- The outward half of the cover round a robot's left upper arm, from below the shoulder to beside the elbow.
- Datum: the shoulder's centre; the arm hangs down, and outward is positive.
- Arm bracket: a flat face 19 mm outward, with 3.9 mm holes 13 behind the arm's line, 136 and 172 down. 3.5 mm tapping screws pass through it into the inward half.
- The inward half meets this one in the arm's middle plane and must lie flush.
- Shoulder cover: round, 84 mm across, ends 113 down. The arm turns ±90° under it.
- Elbow axis: 255 down. The forearm folds forward by 125°, and its elbow cover is 92 mm front to back and reaches 44 outward.
- Loads: knocks and hands. Indoors.
- 600 needed a year.

A sculpted skin that takes knocks is best moulded: PC-ABS, 2.5 mm thick, drafted 1.5° from the middle plane so that the mould opens outward, then painted. The edges cut for the elbow would drag if they lay along the mould's pull, the rear one for 47 mm. So they lean by at least 0.7°, as the top edge does, which takes 0.6 mm off at the rear seam and 0.8 mm at the front one. The inward half's designer is asked to take off the same, so that the ends meet level.

The top edge is a half circle of 84 mm, 1.5 mm below the shoulder cover. Being round, it stays in line as the arm turns. Lower down the section widens to 94 mm front to back.

The folding forearm needs the front. The wall is cut back there to about 150 mm down, while the rear reaches 232 mm. Further out than 47 mm, clear of the elbow cover's 44, the shell runs on as a rounded cheek to 284 mm and hides the joint.

The cheek's edges are cut right through the wall. A flat cut at 47 mm would meet the skin at a slant from about 165 to 220 mm down, and thin the wall in front from 2.5 mm to a knife edge over 4 to 11 mm: it would fill badly, chip, and be sharp to hands. So the front edge stands 15 mm ahead of the arm's line at 175 mm down, 26 at 190 and 34 from 235 on, and the rear edge 34 behind it. There the wall is full, and its inner corner is about 60° or blunter.

Two wells reach in to the bracket's face. Their 2.5 mm floors take the screws that clamp bracket and both halves together, with the heads sunk. Near the top, a rib inside each edge reaches 4 mm past the seam and holds the halves flush where no screw is close. The rear seam runs on 60 mm below the lower screw, where nothing else would hold it, so one more rib stands inside the rear edge at 200 mm down.

The part in build123d (millimetres):

```python
"""Left outer arm shell."""

import math
from bisect import bisect
from itertools import accumulate
from types import SimpleNamespace as Sizes
from build123d import *

X, Y, Z = Vector(1, 0, 0), Vector(0, 1, 0), Vector(0, 0, 1)


def sin(degrees):
    return math.sin(math.radians(degrees))


def cos(degrees):
    return math.cos(math.radians(degrees))


WALL = 2.5
UPRIGHT = Plane((0, 0, 0), Z, Y)  # rows: height, x from, x to, front, back, fullness (back, front), parting y
SIDEWAYS = Plane((0, 0, 0), -Z, X)  # rows: depth, front, back, inner x, outer x, fullness (outer, inner), parting x


def skin(at, rows, start=None, end=None):
    """A sculpted outside. An end is open, or closed by a dome: (depth, fullness, share of the section that is left flat)."""
    return at, tuple(rows), start, end


def mirrored_rows(rows, mid=0):
    return [(z, -half, half, front, back, n, mid) for z, half, front, back, n in rows]


TRUNK = skin(UPRIGHT, mirrored_rows([(866, 100, -60, 108, (4, 3.6)), (900, 108, -77, 111, (4, 3.4)), (960, 117, -90, 114, (4, 3.1)), (1050, 119, -97, 116, (4, 2.8)), (1135, 127, -100, 118, (4, 2.6)),
                                     (1225, 145, -99, 117, (4, 2.6)), (1290, 148, -96, 112, (3.8, 2.7)), (1378, 146, -93, 106, (3.6, 2.8))]), end=(62, 3, 0.3))
ARM = skin(SIDEWAYS, [(114.5, -42, 42, -42, 42, 2, 0), (150, -42, 41, -42, 46, (2.5, 2.1), 0), (190, -45, 43, -45, 52, (4, 2.4), 0), (234, -47, 47, -52, 55, (5.5, 2.8), 0), (286, -47, 47, -52, 54, (5.5, 2.8), 0)])
THIGH_SKIN = skin(SIDEWAYS, [(-82, -71, 73, -86, 93, (5.5, 2.6), -53), (0, -75, 74, -88, 94, (5.5, 2.6), -53), (60, -77, 70, -80, 89, (5, 2.6), -52), (120, -75, 62, -65, 76, (4.5, 2.5), -50),
                             (200, -70, 55, -56, 62, (4.2, 2.5), -43), (290, -65, 50, -48, 50, (4, 2.5), -37), (348, -57, 48, -46, 47, (4, 2.5), -35)], start=(68, 2.9, 0.3))
FACETS = {TRUNK[1]: (-1, (74, 106), 866, 1240), THIGH_SKIN[1]: (1, (126, 164), 348, -45)}


def section(x, y0, y1, z0, z1, n, mid, slope, side):
    """The outline across the loft: y0 to y1 wide at mid, z0 to z1 high; both halves lean in from mid by the draft."""
    y, half, edges = (y0 + y1) / 2, (y1 - y0) / 2, []
    for high, power, way in zip((z1 - mid, z0 - mid), n, (1, -1)):
        if side == -way:
            continue
        lean = min(slope * abs(high), 0.6 * half)
        turns = [k * math.pi / 200 for k in range(201)]
        rise = [abs(math.sin(t)) ** (2 / power) if 0 < k < 200 else 0 for k, t in enumerate(turns)]
        fine = [(y + (half - lean * r) * math.copysign(abs(math.cos(t)) ** (2 / power), math.cos(t)), mid + high * r) for t, r in zip(turns, rise)]
        run = [0, *accumulate(map(math.dist, fine, fine[1:]))]
        spots = [(i := bisect(run, s := run[-1] * k / 16) - 1, (s - run[i]) / (run[i + 1] - run[i])) for k in range(1, 16)]
        points = [fine[0], *([a + (b - a) * t for a, b in zip(fine[i], fine[i + 1])] for i, t in spots), fine[-1]]
        ways = [Vector(0, -lean, up * high).normalized() * (run[-1] / 16) for up in (1, -1)]
        edges.append(Edge.make_spline([Vector(x, *p) for p in points], ways, parameters=list(range(17)), scale=False))
    return Wire([*edges, Edge.make_line((x, y0, mid), (x, y1, mid))] if side else edges)


def dome(row, depth, power, least):
    """Rows that close the end over depth."""
    x, y0, y1, z0, z1, n, mid = row
    y, shares = (y0 + y1) / 2, [least, *(f for f in (0.2, 0.3, 0.4, 0.5, 0.6, 0.7, 0.8, 0.87, 0.93, 0.97, 0.99, 1) if f > least + 0.05)]
    return [(x + depth * (1 - (1 - f ** power) ** (1 / power)), y + (y0 - y) * f, y + (y1 - y) * f, mid + (z0 - mid) * f, mid + (z1 - mid) * f, n, mid) for f in shares]


def even(rows, count=24):
    """Rows at even steps, on curves that pass through the given ones and never overshoot them."""
    flat = [(*r[:5], *(r[5] if isinstance(r[5], tuple) else (r[5], r[5])), r[6]) for r in rows]
    steps = [math.hypot(b[0] - a[0], max(abs(v - u) for u, v in zip(a[1:5], b[1:5]))) for a, b in zip(flat, flat[1:])]
    rates = [[(v - u) / h for u, v in zip(a, b)] for a, b, h in zip(flat, flat[1:], steps)]
    slopes = [rates[0], *([2 * p * q / (p + q) if p * q > 0 else 0 for p, q in zip(a, b)] for a, b in zip(rates, rates[1:])), rates[-1]]
    out, count = [], min(max(round(sum(steps) / 12), count // 2), 36)
    for i in range(count):
        s, k = i * sum(steps) / (count - 1), 0
        while k < len(steps) - 1 and s > steps[k]:
            s, k = s - steps[k], k + 1
        t, h = s / steps[k], steps[k]
        r = [(1 + 2 * t) * (1 - t) ** 2 * a + t * (1 - t) ** 2 * h * p + t * t * (3 - 2 * t) * b + t * t * (t - 1) * h * q for a, b, p, q in zip(flat[k], flat[k + 1], slopes[k], slopes[k + 1])]
        out.append((*r[:5], (r[5], r[6]), r[7]))
    return out


def laid(form, depth=0.0):
    """The rows of the surface that lies depth under the skin; it runs a little past an open end."""
    _, rows, start, end = form
    near = [(rows[max(k - 1, 0)], rows[min(k + 1, len(rows) - 1)]) for k in range(len(rows))]
    rows = [(r[0], *(r[i] + depth * math.hypot(1, (b[i] - a[i]) / (b[0] - a[0])) * (1 if i % 2 else -1) for i in range(1, 5)), *r[5:]) for r, (a, b) in zip(rows, near)]
    for way, how in ((1, start), (-1, end)):
        first, *rest = rows[::way]
        first = (first[0] + way * (depth if how else -depth / 5), *first[1:])
        rows = ((dome(first, way * (how[0] - depth), *how[1:]) if how else [first]) + rest)[::way]
    return even(rows, 24 + 24 * bool(start or end))


def facet(form, depth, slope):
    """What a skin's flat takes off, down to a depth under it."""
    side, turns, begins, ends = FACETS[form[1]]
    rows, wires = sorted((r for r in laid(form) if (r[0] - ends) * (begins - ends) > 0), key=lambda r: abs(r[0] - begins)), []
    for x, y0, y1, z0, z1, n, mid in [(2 * rows[0][0] - rows[1][0], *(2 * a - b for a, b in zip(rows[0][1:5], rows[1][1:5])), *rows[0][5:]), *rows]:
        high, power = (z1 - mid, 2 / n[0]) if side > 0 else (z0 - mid, 2 / n[1])
        a, b = (Vector(x, (y0 + y1) / 2 + math.copysign(((y1 - y0) / 2 - slope * abs(high) * sin(t) ** power) * abs(cos(t)) ** power, cos(t)), mid + high * sin(t) ** power) for t in turns)
        along = (b - a).normalized()
        out, lift = along.cross(X) * side, 6 * max(1 - abs(x - rows[-1][0]) / 45, 0) ** 2 - depth
        wires.append(form[0] * Wire.make_polygon([p + out * h for p, h in ((a - along * 15, lift), (b + along * 15, lift), (b + along * 15, 25), (a - along * 15, 25))]))
    return Solid.make_loft(wires)


def body(form, depth=0.0, side=0, draft=1.5):
    """The solid inside the surface that lies depth under the skin; side 1 or -1 gives the half beyond the parting."""
    key = (tuple(form[0].x_dir), tuple(form[0].z_dir), *form[1:], depth, side)
    if key not in LOFTED:
        rows = [(*r[:6], r[6] - side * depth / 5) for r in laid(form, depth)]
        near = [(rows[max(k - 1, 0)], rows[min(k + 1, len(rows) - 1)]) for k in range(len(rows))]
        steep = [min(math.hypot(1, max(abs(b[1] - a[1]), abs(b[2] - a[2])) / (b[0] - a[0])), 4) for a, b in near]
        LOFTED[key] = Solid.make_loft([form[0] * section(*r, math.tan(math.radians(draft)) * s, side) for r, s in zip(rows, steep)])
        if form[1] in FACETS and side == FACETS[form[1]][0]:
            LOFTED[key] = (LOFTED[key] - facet(form, depth, math.tan(math.radians(draft)))).solid()
    return LOFTED[key]


LOFTED = {}
CLEAR = {2: 2.4, 2.5: 2.9, 3: 3.4, 4: 4.5, 5: 5.5, 6: 6.6, 8: 9}
CUT = Mode.SUBTRACT


def polar(radius, angles):
    return [(radius * cos(a), radius * sin(a)) for a in angles]


def spaced(count, first=0.0):
    return [first + 360 * k / count for k in range(count)]


def joined(bends):
    """The face inside a chain of (arrive, middle, leave) points: arcs with straight lines between them."""
    edges = []
    for (a, m, b), (c, _, _) in zip(bends, bends[1:] + bends[:1]):
        edges += [Edge.make_three_point_arc(a, m, b)] if (a - b).length > 1e-6 else []
        edges += [Edge.make_line(b, c)] if (b - c).length > 1e-6 else []
    face = Face(Wire(edges))
    return face if face.normal_at().Z > 0 else -face


def outline(corners):
    """A polygon; a corner (u, v, r) is rounded."""
    points, bends = [Vector(*c[:2]) for c in corners], []
    for k, p in enumerate(points):
        a, b, r = (points[k - 1] - p).normalized(), (points[(k + 1) % len(points)] - p).normalized(), (*corners[k], 0)[2]
        half = a.get_angle(b) / 2
        bends.append((p + a * (r * cos(half) / sin(half)), p + (a + b).normalized() * (r / sin(half) - r), p + b * (r * cos(half) / sin(half))) if r else (p, p, p))
    return joined(bends)


def panel(u0, u1, v0, v1, r=0):
    return outline([(u0, v0, r), (u1, v0, r), (u1, v1, r), (u0, v1, r)])


def prism(face, axis, lo, hi):
    """A sketch drawn along an axis. Its coordinates: y, z along X; x, z along Y; x, y along Z; or those of a plane."""
    plane, along = (axis, axis.z_dir) if isinstance(axis, Plane) else (Plane.YZ if axis == X else Plane.XZ if axis == Y else Plane.XY, axis)
    return Solid.extrude(Pos(along * lo) * (plane * face), along * (hi - lo))


def holes(points, along, diameter, depth):
    with Locations([Plane(p, z_dir=along).location for p in points]):
        Cylinder(diameter / 2, depth, align=(Align.CENTER, Align.CENTER, Align.MIN), mode=CUT)


ARM_SOCKET = Sizes(name="Arm", length=9, width=10, height=5, pins=[(-3, 2.3), (-3, -2.3)], hole=1.9, plug=8, grams=1, amps="15 A, 30 peak")
ARM_DRIVE = Sizes(name="Arm", reducer="Arm", flange=40, bolt_circle=36.5, bolts=6, m=3, bolt_length=16, layers=(5.5, 1.5, 2.5), case_angles=spaced(3), case_length=8, clock=(3, 14), nose=30.5, seat=8, face=11,
                  bore=15, race=27.5, width=10, shoulder=6.5, seal=(17.5, 22.5), hub=3.5, pilot=5, out_m=4, out_spots=polar(11, (0, 45, 135, 180, 225, 315)), dowel=(5, 20, 6.5), dowel_spots=polar(11, (90, 270)),
                  gear=-13.5, stage=15.5, web=1.7, hat=1.2, stator=(19, 28, -36.5, -16.5), phase=(21.2, 1.4), wall=2.5, cup=(32, 33.5), grooves=0, back=-47, board=23.5, board_circle=21, small_m=2, rim=1.5, rim_length=6,
                  socket=ARM_SOCKET, sockets=[(21, 5.3), (21, -5.3)], shims=dict(outer=(22.5, 27.5), inner=(15, 19)), ratio=36, efficiency=0.9, rated=0.8, peak=2.3, rpm=3300, crossed="CRBH 3010 UU, 30 x 55 x 10",
                  motor="frameless motor 63 x 20, stack 14, with thermistor, 48 V, 0.8 N m, 2.3 peak at 18 A", gears="30 N m, 80 peak", grams=dict(outer=70, inner=50, case=200, carrier=40, sun=12, stator=158, rotor=60))
KNUCKLE = (22, 30)
RING_X = KNUCKLE[0] - ARM_DRIVE.face  # the inward face of the arm bracket
SLEEVE_BOSSES = [(13, 136), (13, 172)]
BOSS_DRAFT = 1
BOSS_FLOOR = 2.5
SINK = 3.2
FINGER = [(-4, 0.65, 0.8, 4.1), (0.5, 0.7, 0.15, 4.2), (0.5, 0.7, -1, 4.2), (90, 1.5, -1, 5.2)]  # a locating rib's sections: height over the seam, half thickness, from and to inside the wall


def cone(foot, along, radius, length, draft=BOSS_DRAFT):
    return Solid.make_cone(radius, radius + length * math.tan(math.radians(draft)), length, Plane(foot, z_dir=along))


def wall(form, side):
    add(body(form, 0, side))
    add(body(form, WALL, side), mode=CUT)


def sunk_bosses(form, feet, along, hole=CLEAR[3], sink=SINK, reach=120):
    """Wells that reach from the outside to the frame, each with a screw through its floor."""
    for foot in map(Vector, feet):
        add(cone(foot, along, sink + 1.6, reach) & body(form, WALL / 2))
        add(cone(foot + along * BOSS_FLOOR, along, sink, reach), mode=CUT)
    holes(feet, along, hole, BOSS_FLOOR)


def fingers(form, side, stations, ways=(1, -1)):
    """Ribs inside the edges of a half shell, which reach past the seam and hold the other half flush. ways: 1 for the front edge, -1 for the rear one."""
    rows = laid(form, WALL)
    for x in stations:
        a, b = next(pair for pair in zip(rows, rows[1:]) if pair[1][0] > x)
        y0, y1, mid = (a[k] + (b[k] - a[k]) * (x - a[0]) / (b[0] - a[0]) for k in (1, 2, 6))
        for y, way in ((y0 if way > 0 else y1, way) for way in ways):
            tip, neck, root, top = (form[0] * Pos(x, y, mid + side * h) * panel(-half, half, way * near, way * far).outer_wire() for h, half, near, far in FINGER)
            add(Solid.make_loft([root, top], ruled=True) & body(form, WALL / 2, side))
            add(Solid.make_loft([tip, neck], ruled=True))


def end_drafts(form, side):
    """Wedges that give a half shell's open ends their draft; the crown keeps the full length."""
    at, rows, start, end = form
    for row, out, closed in ((rows[0], -1, start), (rows[-1], 1, end)):
        if not closed:
            crown, lean = row[4 if side > 0 else 3], -out * sin(0.7)
            wedge = outline([(row[0] + lean * h, crown - side * h) for h in (-10, 70)] + [(row[0] + out * 9, crown - side * h) for h in (70, -10)])
            yield at * prism(wedge, Y, -99, 99)


def trim(*tools):
    for tool in tools:
        add(tool, mode=CUT)


ELBOW_CHEEK = 47  # beyond this the outer shell runs on, beside the elbow; the outlines of its edges hold at this level


def elbow_cut(corners, back):
    """Cuts through the whole wall; its edges lean at least 0.7 degrees, for draft. back: how far the outline moves backward for each mm outward."""
    face, along = Plane.YZ * outline(corners), Vector(1, back, -0.0125)
    return Solid.extrude(Pos(X * ELBOW_CHEEK - along * (ELBOW_CHEEK + 1)) * face, along * 60)


def elbow_crook():
    """Room for the folding forearm, and the cheek's front edge, which stands where the wall is full."""
    return elbow_cut([(-70, -148), (-26, -154, 25), (-14, -174.5, 6), (-27, -190, 20), (-34, -235, 60), (-34, -284, 33), (5, -284), (5, -300), (-70, -300)], -0.027)


def cheek_end():
    """The rear wall's end, and the cheek's rear edge."""
    return elbow_cut([(70, -232), (34, -232, 6), (34, -284, 33), (-5, -284), (-5, -300), (70, -300)], 0.0125)


def sleeve_feet(s, face):
    """On the outer (1) or inner (-1) face of the arm bracket, as a left arm sees it: both arms have the same bracket."""
    return [(s * (RING_X + ARM_DRIVE.seat / 2) + face * ARM_DRIVE.seat / 2, y, -depth) for y, depth in SLEEVE_BOSSES]


s = 1

with BuildPart() as shell:
    wall(ARM, 1)
    trim(elbow_crook(), cheek_end(), next(end_drafts(ARM, 1)))
    sunk_bosses(ARM, sleeve_feet(s, 1), X, 3.9, 3.6)
    fingers(ARM, 1, [125])
    fingers(ARM, 1, [200], [-1])  # only the rear seam runs on below the screws

result = shell.part
```
